The body of a two-sided clipless pedal turns on the spindle and carries two cleat bindings. Datum: spindle axis under the cleat; x to the upper binding's toe, y to the crank, z up, in mm.
- Bore, by y: O-ring mouth 13.5 dia, -26 to -21.5; cap M13 x 1, screwed in to -17; ball bearing 11 dia, -14 to -9, thrust both ways; needle cup 11, -7 to 2; spindle's taper, 7 dia at 3 to 12 dia at 17; bush 14, 18 to 28; seal 15.5, 28 to 32, barb 16.5 x 1.5 at its root.
- Bindings, one turned 180° about y: feet on z 7.4, x -22.5 to 17, R4.3 round M3 x 8 screws at x ±9.5, y ±17, narrowing to 28 wide behind and 21.5 ahead; bridge underside z 8.6 within y ±11.5; jaw and 28 long pin behind x -8.8, full height.
- 1,200 N down at y 0.
- Shoe lugs rest beside the cleat (underside z 10.6).
- Mud, rocks; 10,000 a year.

Because the second binding is the first one turned half round, I give the body a section with the same symmetry. It can then be extruded along the spindle in 6061-T6, sawn, and milled from both faces with one program. Anodising protects it.

The jaws need the full height, so a window 28.6 mm wide is cut behind each binding. That leaves a barrel in the middle and wings at the ends, 49 mm over all. The treads stand at z 10, just under the cleat, with shallow slanted grooves for the shoe's lugs.

Over the barrel the floor is at 8.3, which keeps 2 mm of metal above the widest bore there and clears the bridge by 0.3. The feet carry the load.

Each screw hole goes right through and takes a screw from either face. Needle and bush seats are bored from the crank end, and a 1.6 mm rib stops the ball bearing. Blind pockets in the outer end of the wings save mass.

The part in CadQuery (millimetres):

```python
"""Body."""

import math
import cadquery as cq

TREAD = 10  # half the thickness
FACE, HUB_END, NECK_END = -26, 26, 32  # along the spindle
SLOPE_X, SLOPE = 8, 25  # the tread falls away under the toe hook
RAMP_X, SHELF_X, SHELF = -10, -13.6, 8.8  # and steps down beside the jaw
WING_X, WING_LEAN = -23.4, 7
NOSE_X, SWEEP, BEVEL = 9, 25, 1.9  # flat end, bevel of the treads
POCKET_X, POCKET_TOP, POCKET_RIM, POCKET_HUB = -20.4, 6.3, 2.5, 8.9
POCKET_FLOOR, POCKET_R, POCKET_CORNER = -19.8, 2, 2.5
GROOVE_X, GROOVE_PITCH, GROOVES, GROOVE_W, GROOVE_DEPTH, GROOVE_ANGLE = -9, 5, 4, 2, 0.5, 45
NECK_D, HUB_X = 18.5, 10.5  # the crank end
WINDOW_X, WINDOW_Y, WINDOW_R = -8.5, 14.3, 3.2  # room for jaw and springs
SEAT_PLAY = 0.3  # round the frame
NEEDLE_PRESS, BALL_PLAY = 0.03, 0.1  # the ball bearing takes thrust only: free across its seat, clamped by the cap
BALL_OD = 11
BALL_L = 5
BALL_Y = -14
NEEDLE_OD = 11
BUSH_OD = 14
BUSH_Y = 18
SEAL_OD = 15.5
SEAL_L = 4
BARB_D, BARB_L = 16.5, 1.5  # groove for the barb that keeps the seal in
RIB_D, RIB_END, CLEAR_D = 9.5, -7.4, 12.5  # shoulder for the ball bearing, room round the taper
ENTRY, ENTRY_ANGLE = 0.3, 30  # lead-in of each seat
CAP_D = 13
CAP_PITCH = 1
MOUTH_D = 13.5
MOUTH_L = 4.5
TAPER = (3, 17)
SEAT = 7.4
BRIDGE_Y = 11.5
BRIDGE_UNDER = 8.6
SCREW_X, SCREW_Y, LOBE_R = 9.5, 17, 4.3
SCREW_D = 3
TAP_DRILL = 2.5
TAP_DEPTH = 7
CHANNEL = SCREW_X - LOBE_R
FEET = [(-22.5, 32), (17, 66)]  # end and flare of the rear and the front foot


def tan(degrees):
    return math.tan(math.radians(degrees))


def outline(*corners):
    """A sketch through corners (x, y) or (x, y, radius)."""
    points = [c[:2] for c in corners]
    sketch = cq.Sketch().polygon(points + points[:1])
    for x, y, radius in (c for c in corners if len(c) == 3):
        sketch = sketch.reset().vertices(cq.selectors.NearestToPointSelector((x, y, 0))).fillet(radius)
    return sketch.reset()


def mirrored(*corners):
    """The sketch whose right half has these corners."""
    return outline(*corners, *[(-x, *rest) for x, *rest in reversed(corners)])


def body_section():
    """The extruded profile."""
    drop = (SHELF + TREAD + (WING_X + SLOPE_X) * tan(SLOPE)) / (1 + tan(SLOPE) * tan(WING_LEAN))
    half = [(SLOPE_X, TREAD, 2), (RAMP_X, TREAD, 8), (SHELF_X, SHELF, 6), (WING_X, SHELF, 2.5),
            (WING_X - drop * tan(WING_LEAN), SHELF - drop, 4)]
    return outline(*half, *[(-x, -z, r) for x, z, r in half])


def body_plan(reach=28):
    """The wings are swept back from both ends."""
    return mirrored((NOSE_X, FACE, 8), (reach, FACE + (reach - NOSE_X) * tan(SWEEP)),
                    (reach, HUB_END - (reach - HUB_X) * tan(SWEEP)), (HUB_X, HUB_END))


def body_pocket():
    """Keeps an even rim to the slope, and to the cap."""
    low = -TREAD + POCKET_RIM / math.cos(math.radians(SLOPE))
    sketch = outline((0, POCKET_TOP), (POCKET_X, POCKET_TOP, 2.8), (POCKET_X, low - (POCKET_X + SLOPE_X) * tan(SLOPE), 4.5),
                     (0, low - SLOPE_X * tan(SLOPE))).circle(POCKET_HUB, mode="s")
    inset = sketch.reset().wires().val().offset2D(-POCKET_CORNER)[0]
    return cq.Sketch().face(inset.offset2D(POCKET_CORNER)[0])  # rounds the corners at the cap


def body_window(reach=-30):
    return outline((reach, -WINDOW_Y), (WINDOW_X, -WINDOW_Y, WINDOW_R), (WINDOW_X, WINDOW_Y, WINDOW_R), (reach, WINDOW_Y))


def grooves(side):
    """The grooves of one face slant inward from each end toward the toe hook."""
    start, run = FACE + BEVEL - GROOVE_DEPTH, 13.5
    middle, length = (run - 2) / 2, (run + 2) / math.cos(math.radians(GROOVE_ANGLE))
    centres = [(GROOVE_X + k * GROOVE_PITCH + middle * tan(GROOVE_ANGLE), side * (start + middle)) for k in range(GROOVES)]
    return (
        cq.Workplane("XY", origin=(0, 0, TREAD - GROOVE_DEPTH))
        .pushPoints(centres)
        .slot2D(length + GROOVE_W, GROOVE_W, side * (90 - GROOVE_ANGLE))
        .extrude(TREAD)
    )


def foot(x, flare, play):
    """Plan of a foot of the frame: it flares from its end at x and rounds two screws."""
    edge = math.copysign(CHANNEL, x)
    tip, corner = (SCREW_Y + LOBE_R / math.cos(math.radians(flare)) - (abs(at) - SCREW_X) * tan(flare) for at in (x, edge))
    sketch = outline((x, -tip), (x, tip), (edge, corner, LOBE_R), (edge, -corner, LOBE_R))
    return cq.Sketch().face(sketch.wires().val().offset2D(play)[0])


SEAL_Y = NECK_END - SEAL_L
SCREWS = [(x, y) for x in (-SCREW_X, SCREW_X) for y in (-SCREW_Y, SCREW_Y)]
BORE = [(MOUTH_D, FACE, FACE + MOUTH_L), (CAP_D, FACE + MOUTH_L, BALL_Y), (CAP_D - CAP_PITCH, BALL_Y, BALL_Y + 1.5),
        (BALL_OD + BALL_PLAY, BALL_Y + 1.5, BALL_Y + BALL_L), (RIB_D, BALL_Y + BALL_L, RIB_END), (NEEDLE_OD - NEEDLE_PRESS, RIB_END, TAPER[0]),
        (CLEAR_D, TAPER[0], BUSH_Y), (BUSH_OD, BUSH_Y, SEAL_Y), (SEAL_OD, SEAL_Y, NECK_END), (BARB_D, SEAL_Y, SEAL_Y + BARB_L)]
ENTRIES = [(MOUTH_D, FACE, 1), (NEEDLE_OD - NEEDLE_PRESS, TAPER[0], -1), (BUSH_OD, SEAL_Y, -1), (SEAL_OD, NECK_END, -1)]  # O-ring, needles, bush, seal

neck = cq.Workplane("XZ", origin=(0, NECK_END, 0)).circle(NECK_D / 2).extrude(NECK_END - HUB_END)
blank = (
    cq.Workplane("XY", origin=(0, 0, -TREAD))
    .placeSketch(body_plan())
    .extrude(2 * TREAD)
    .faces("|Z")
    .edges()
    .filter(lambda e: e.Center().y < -HUB_X)
    .chamfer(BEVEL)
    .union(neck)
)

# what is milled from each of the two faces
cuts = (
    cq.Workplane("XY", origin=(0, 0, SEAT))
    .placeSketch(*[foot(*sizes, SEAT_PLAY) for sizes in FEET])
    .extrude(TREAD)
)
cuts = cuts.union(
    cq.Workplane("XY", origin=(0, 0, BRIDGE_UNDER - SEAT_PLAY))
    .box(2 * SCREW_X, 2 * (BRIDGE_Y + SEAT_PLAY), TREAD, centered=(True, True, False))
)
for side in (1, -1):
    cuts = cuts.union(grooves(side))
cuts = cuts.union(
    cq.Workplane("XY", origin=(0, 0, -2 * TREAD)).placeSketch(body_window()).extrude(4 * TREAD)
)
cuts = cuts.union(
    cq.Workplane("XY", origin=(0, 0, SEAT - TAP_DEPTH)).pushPoints(SCREWS).circle(SCREW_D / 2).extrude(TREAD)
)

pocket = (
    cq.Workplane("XZ", origin=(0, POCKET_FLOOR, 0))
    .placeSketch(body_pocket())
    .extrude(TREAD)
    .faces(">Y")
    .edges()
    .fillet(POCKET_R)
)

profiles = [(d / 2, start, d / 2, end) for d, start, end in BORE]
profiles += [(d / 2 + ENTRY, mouth, d / 2, mouth + inward * ENTRY / tan(ENTRY_ANGLE)) for d, mouth, inward in ENTRIES]
bore = cq.Workplane("XY")
for r1, y1, r2, y2 in profiles:
    bore = bore.union(
        cq.Workplane("XY")
        .polyline([(0, y1), (r1, y1), (r2, y2), (0, y2)])
        .close()
        .revolve(360, (0, 0, 0), (0, 1, 0))
    )

body = (
    cq.Workplane("XZ", origin=(0, NECK_END, 0))
    .placeSketch(body_section())
    .extrude(2 * NECK_END)
    .intersect(blank)
)
for turn in (0, 180):
    body = body.cut(cuts.rotate((0, 0, 0), (0, 1, 0), turn))
    body = body.cut(pocket.rotate((0, 0, 0), (0, 1, 0), turn))
body = body.cut(bore)
body = body.cut(
    cq.Workplane("XY", origin=(0, 0, -2 * TREAD)).pushPoints(SCREWS).circle(TAP_DRILL / 2).extrude(4 * TREAD)
)

result = body
```
